- Hollow shaft that turns a robot arm in vacuum, driven from room air below. 300 a year.
- Heights from its lower end.
- Outside: 35 mm bearings at 36 to 46 and 106 to 116; a 40 mm vacuum lip seal at 118 to 125, entered from above.
- A drum, bore 35, spans 10 to 36, with a 6 × 6 × 14 key centred at 20. An M35 × 1.5 nut below it clamps drum and bearings upward.
- Inside: a 15 mm shaft in 28 mm bearings, 7 wide, at 0 and 153; a 30 mm seal at 161 to 168.
- Top: the arm's collar seats at 166, bore 40, with four M4 screws and a 4 mm dowel on a 51 mm circle.
- Torque up to 10.8 N m, arm moment 9 N m.

Everything hangs on one shoulder at 116 mm, where the outside steps from 35 to 40 mm. The nut clamps the drum and both bearings up against it. The 40 mm part above is the seal's land. Its lower corner has a chamfer 1.5 mm long, so that the lips open instead of folding as the shaft comes down.

The bore is 24 mm between the inner bearings' seats. Under the keyway 2 mm of wall remains. At 10.8 N m the key pushes with 10.8 / 0.0175 = 620 N, which that section bears. A 60 mm head at the top takes the collar's screws and dowel, with a short pilot above it.

Stainless 304 suits the vacuum, but it is soft for a seal, so the land is hard chromed. I drill and turn the shaft, mill the keyway and drill the head. Journals and land are then ground in one holding, and the bearing seats inside the two ends are set true to them.

The part in CadQuery (millimetres):

```python
"""Middle shaft."""

from math import cos, radians, sin
import cadquery as cq

EDGE, SEAL_LEAD = 0.5, 1.5  # chamfers, and the length of one that leads a shaft into a seal's lips
PILOT_PLAY = 0.04
PIN_TIGHT = 3.98
SEAT_GRIP = 0.01
Z_COLLAR = 378
MAIN_BEARING = (35, 55, 10)
INNER_BEARING = (15, 28, 7)
MAIN_SEAL, INNER_SEAL = (40, 50, 7), (18, 30, 7)  # two lips each, with grease between, on hard-chromed lands
INNER_SEAT = INNER_BEARING[1] - SEAT_GRIP
Z_MAIN_BEARINGS = (248, 318)
Z_INNER_BEARINGS, Z_INNER_SEAL = (212, 365), 373
Z_SHOULDER = Z_MAIN_BEARINGS[1] + MAIN_BEARING[2]
Z_MIDDLE = Z_INNER_BEARINGS[0]
Z_HEAD = 368
Z_MIDDLE_TOP = 381
COLLAR_BORE = 40
COLLAR_BOLT_R = 25.5
MIDDLE_OUT = [(MAIN_BEARING[0], Z_SHOULDER), (MAIN_SEAL[0], Z_HEAD), (60, Z_COLLAR), (COLLAR_BORE - PILOT_PLAY, Z_MIDDLE_TOP)]
MIDDLE_IN = [(INNER_SEAT, Z_MIDDLE + INNER_BEARING[2]), (24, Z_INNER_BEARINGS[1]), (INNER_SEAT, Z_INNER_SEAL), (INNER_SEAL[1], Z_MIDDLE_TOP)]
KEY_W = 6
KEY_L = 14
KEY_FLOOR = 14
Z_KEY = 232


def polar(radius, angle):
    return radius * cos(radians(angle)), radius * sin(radians(angle))


def bolt_circle(radius, count, start=0):
    return [polar(radius, start + k * 360 / count) for k in range(count)]


COLLAR_SCREWS, COLLAR_DOWEL = bolt_circle(COLLAR_BOLT_R, 4, 45), [(-COLLAR_BOLT_R, 0)]


def stepped(steps, base, side=1):
    """Corner points (r, z) of a stepped outside (side 1) or bore (side -1), with its edges chamfered."""
    points = [(steps[0][0] / 2 - side * EDGE, 0), (steps[0][0] / 2, EDGE)]
    for (d, top), (following, _) in zip(steps, steps[1:]):
        a, b, z = d / 2, following / 2, top - base
        edge = EDGE if abs(b - a) > 1 else 0.3
        if abs(b - a) < edge:
            points += [(a, z - EDGE), (b, z + EDGE)]
        elif (b - a) * side > 0:
            points += [(a, z), (b - side * edge, z), (b, z + edge)]
        else:
            points += [(a, z - edge), (a - side * edge, z), (b, z)]
    r, z = steps[-1][0] / 2, steps[-1][1] - base
    return points + [(r, z - EDGE), (r - side * EDGE, z)]


def led_in(points, d, z, way):
    """The profile with its chamfer at that corner drawn out, up (1) or down (-1), to lead into a seal."""
    return [(d / 2, z + way * SEAL_LEAD) if point == (d / 2, z + way * EDGE) else point for point in points]


def holes(points, d, z0, z1):
    return cq.Workplane("XY", origin=(0, 0, z0)).pushPoints(points).circle(d / 2).extrude(z1 - z0)


MIDDLE_PROFILE = led_in(stepped(MIDDLE_OUT, Z_MIDDLE), MAIN_SEAL[0], Z_SHOULDER - Z_MIDDLE, 1)

keyway = (
    cq.Workplane("YZ", origin=(KEY_FLOOR, 0, Z_KEY - Z_MIDDLE))
    .slot2D(KEY_L, KEY_W, 90)
    .extrude(KEY_W)
)

result = (
    cq.Workplane("XZ")
    .polyline(MIDDLE_PROFILE + stepped(MIDDLE_IN, Z_MIDDLE, -1)[::-1])
    .close()
    .revolve(360, (0, 0, 0), (0, 1, 0))
    .cut(holes(COLLAR_SCREWS, 4, Z_HEAD - Z_MIDDLE, Z_COLLAR - Z_MIDDLE))
    .cut(holes(COLLAR_DOWEL, PIN_TIGHT, Z_HEAD - Z_MIDDLE, Z_COLLAR - Z_MIDDLE))
    .cut(keyway)
)
```
